- Keeps a wheel on its axle and closes the hub's centre.
- Datum: end face of the axle, measured outward.
- The axle is 12 mm, tapped M4; the screw is an M4 x 8 with a 7 mm socket head, 4 mm high, and a thread-locking patch.
- The hub turns on the axle. Its outer face lies 5.8 mm beyond the axle's end when the wheel is pushed fully in, and has a bore of 12.8 mm there.
- The wheel needs 0.5 to 1 mm of end float, however hard the screw is tightened.
- Room in the hub: a recess 34 mm across and 9 mm deep.
- Side load 60 N; sandy, chlorinated water.
- 80,000 needed each year.

End float must not depend on the screw's torque. The plug therefore has a barrel that bottoms on the axle, 6.5 mm long, with a 33 mm head beyond it. The hub's face lies at 5.8 mm, which leaves 0.7 mm of float.

The barrel is 12 mm across, tapering to 11.8, and passes through the hub's 12.8 mm bore without touching. The head overlaps the hub by 10 mm all round, so the side load is spread over a wide ring.

Acetal slides well on the hub in water and needs no grease. The screw head sits in a 7.4 mm well on a floor 2.5 mm thick, which leaves 5.5 mm of thread in the axle. The well's mouth is a hexagon, 8.3 mm across flats, so the head passes through it. The mould parts under the head.

The model, in CadQuery:

```python
"""Wheel plug. A cap with a hexagonal mouth. Its barrel is screwed to the axle's end, and leaves the wheel 0.7 of end float.
z = 0 under the head, 6.5 beyond the axle's end; z points outward."""

import math

import cadquery as cq

DRAFT = 0.6
AXLE_D = 12
PLUG_D, PLUG_HEAD, PLUG_KEY = 33, 3.4, 8
PLUG_BARREL = 6.5
PLUG_FLOOR = 2.5
WHEEL_SCREW = (4, 8, 7, 4)

well, floor = WHEEL_SCREW[2] / 2 + 0.2, PLUG_FLOOR - PLUG_BARREL
rim = (PLUG_D / 2 - 0.1, 2.2)

profile = (
    cq.Sketch()
    .polygon([
        (well + 0.1, PLUG_HEAD),
        (6, PLUG_HEAD),
        rim,
        (PLUG_D / 2, 0),
        (AXLE_D / 2, 0),
        (AXLE_D / 2 - 0.1, -PLUG_BARREL),
        (WHEEL_SCREW[0] / 2 + 0.25, -PLUG_BARREL),
        (WHEEL_SCREW[0] / 2 + 0.2, floor),
        (well, floor),
        (well + 0.1, PLUG_HEAD),
    ])
    .vertices(cq.selectors.NearestToPointSelector((*rim, 0)))
    .fillet(1)
    .reset()
)
plug = cq.Workplane("XZ").placeSketch(profile).revolve(360, (0, 0, 0), (0, 1, 0))

# the hexagonal mouth narrows downward
mouth = (
    cq.Workplane(cq.Plane((0, 0, PLUG_HEAD), (1, 0, 0), (0, 0, -1)))
    .polygon(6, (PLUG_KEY + 0.3) / math.cos(math.pi / 6))
    .extrude(PLUG_HEAD, taper=DRAFT)
)

result = plug.cut(mouth)
```
